Two sealed ball bearings carry the shaft of a laboratory stirrer at up to 1000 rpm. They share one straight bore in a housing. This part keeps their outer rings apart.

- Bearings: 12 × 28 × 8 mm, with 55 mm between their facing sides.
- Housing: 28 mm bore. The lower bearing stands on a shoulder of 24 mm bore, and a circlip lies over the upper one.
- Between the inner rings a second spacer, 16 mm outside and 55 mm long, turns with the shaft. Nothing may rub on it or on the bearings' seals.
- The part goes over the shaft before the upper bearing, and the whole set then slides into the housing.
- Vessel pressure of 0.5 bar lifts the 12 mm shaft with 0.05 × π/4 × 12² = 6 N, which may pass through this part.
- Dry in use, but the housing is heated to 121 °C in a steam steriliser.
- One per stirrer, 150 a year.

Length is what matters here. At 55 mm the spacer matches the one between the inner rings. If the two differed, inner and outer rings could sit out of line, which would load the balls sideways.

The outside is 27.8 mm, 0.1 mm a side under the housing's bore, so it slides in with the bearings yet stays central. The bore is 24 mm, the same as the housing's shoulder, so both bearings are held on the same part of their outer rings. It also leaves 4 mm all round to the turning spacer.

That makes a wall of 1.9 mm. Its section is π/4 × (27.8² - 24²) = 155 mm², so 6 N is nothing to it. The outer corners have 0.3 mm chamfers, which ease it into the bore.

It is turned from tube, with both ends faced. Stainless 304 is enough, as the part stays dry but must not rust after steaming.

The model, in FreeCAD:

```python
"""Bearing spacer."""

import FreeCAD as App
import Part
from FreeCAD import Vector

BEARING_D, BEARING_W, BEARING_Z = 28, 8, (40, 103)  # 6001, sealed both sides (2RS), with autoclavable grease
SPACER_L = BEARING_Z[1] - BEARING_Z[0] - BEARING_W
SPACER_BORE = 24

spacer = Part.makeCylinder((BEARING_D - 0.2) / 2, SPACER_L)
rims = [e for e in spacer.Edges if isinstance(e.Curve, Part.Circle)]
spacer = spacer.makeChamfer(0.3, rims)
spacer = spacer.cut(Part.makeCylinder(SPACER_BORE / 2, SPACER_L + 2, Vector(0, 0, -1)))

result = spacer
Part.show(result)
```
